- Job: bottom of the dry machinery room of a crawler that works in 7 m of water and drags over stones.
- Datum: middle of the front edge, x aft.
- Side walls: inner faces 1,107 mm apart. A bulkhead stands on the front edge; the stern plate butts on at x = 2,020.
- Two access openings, at x = 440 and 1,490 on the centreline. At each, a ring of 550 mm outside and 380 mm inside is welded to the top face. A round cover, 490 mm across and 25.4 mm thick, bolts up against it from below on a 3 mm shim, and should be sheltered from stones.
- A bilge pump stands on top: four M12 screws at x = 1,870 ± 88, y = ± 52.
- Load: 0.064 MPa of water from below.
- 4 a year.

The floor must hold back water, shelter two covers and carry a pump without a leak path. I cut it from 25.4 mm S355 plate, which welds to the walls without special care.

Between the side walls the water gives 0.064 × 1,107² / (2 × 25.4²) = 61 MPa. The openings weaken that span, and the rings welded over them stiffen it again.

The plate is as thick as the covers, so each cover sinks into it and stands only the shim's 3 mm proud. The openings are 492 mm, 1 mm clear all round.

The pump's four M12 threads are 15 mm deep and blind. About 2 mm of steel stays under the drill's point, so no screw opens a way to the sea.

The pump stands on four steel spacers, one round each screw, 10 mm thick and 20 mm across. Its foot is 204 mm long and starts at x = 1,768, 3 mm behind the rear ring, where the ring's weld takes up about 8 mm. Straight on the plate, the foot would ride on that weld, which is still about 5 mm high at the foot's edge. The spacers lift it 5 mm clear, and stand over 3 mm from the weld themselves. Threads further aft would clear the weld too, but would miss the brief's x = 1,870 ± 88.

The screws are M12 x 30: through 8 mm of foot and 10 mm of spacer, they reach 12 mm into the threads. The price is that the raised pump may leave 10 mm more water on the floor.

The model, in CadQuery:

```python
"""Hull floor. Its front edge, the brief's datum, lies at x = 260 here; the underside is z = 0."""

import cadquery as cq

T25 = 25.4
THREAD_PITCH = 1.75
HULL_W = 579
BULKHEAD_X = 260
FLOOR_END = 2280
HULL_IN = HULL_W - T25
BELLY = [(700, 0), (1750, 0)]
MANHOLE_RIM = 490
FOOT_REACH = 32
BILGE_AT, BILGE_SIZE = (2130, 0), (140, 140, 200)

floor = (
    cq.Workplane("XY")
    .moveTo((BULKHEAD_X + FLOOR_END) / 2, 0)
    .rect(FLOOR_END - BULKHEAD_X, 2 * HULL_IN)
    .pushPoints(BELLY)
    .circle((MANHOLE_RIM + 2) / 2)
    .extrude(T25)
)

d, depth = 12, 15
core = d - THREAD_PITCH
drilled = depth + 3 * THREAD_PITCH
hole = (
    cq.Workplane("XZ")
    .polyline([
        (0, 0),
        (d / 2, 0),
        (d / 2, -depth),
        (core / 2, -depth),
        (core / 2, -drilled),
        (0, -drilled - 0.3 * core),
    ])
    .close()
    .revolve(360, (0, 0), (0, 1))
    .val()
)

# The pump stands on 10 mm spacers here, clear of the rear ring's weld.
feet = (
    cq.Workplane("XY", origin=(*BILGE_AT, T25))
    .rect(BILGE_SIZE[0] + FOOT_REACH + 4, BILGE_SIZE[1] - 36, forConstruction=True)
    .vertices()
    .eachpoint(lambda loc: hole.moved(loc), useLocalCoordinates=True)
)

result = floor.cut(feet)
```
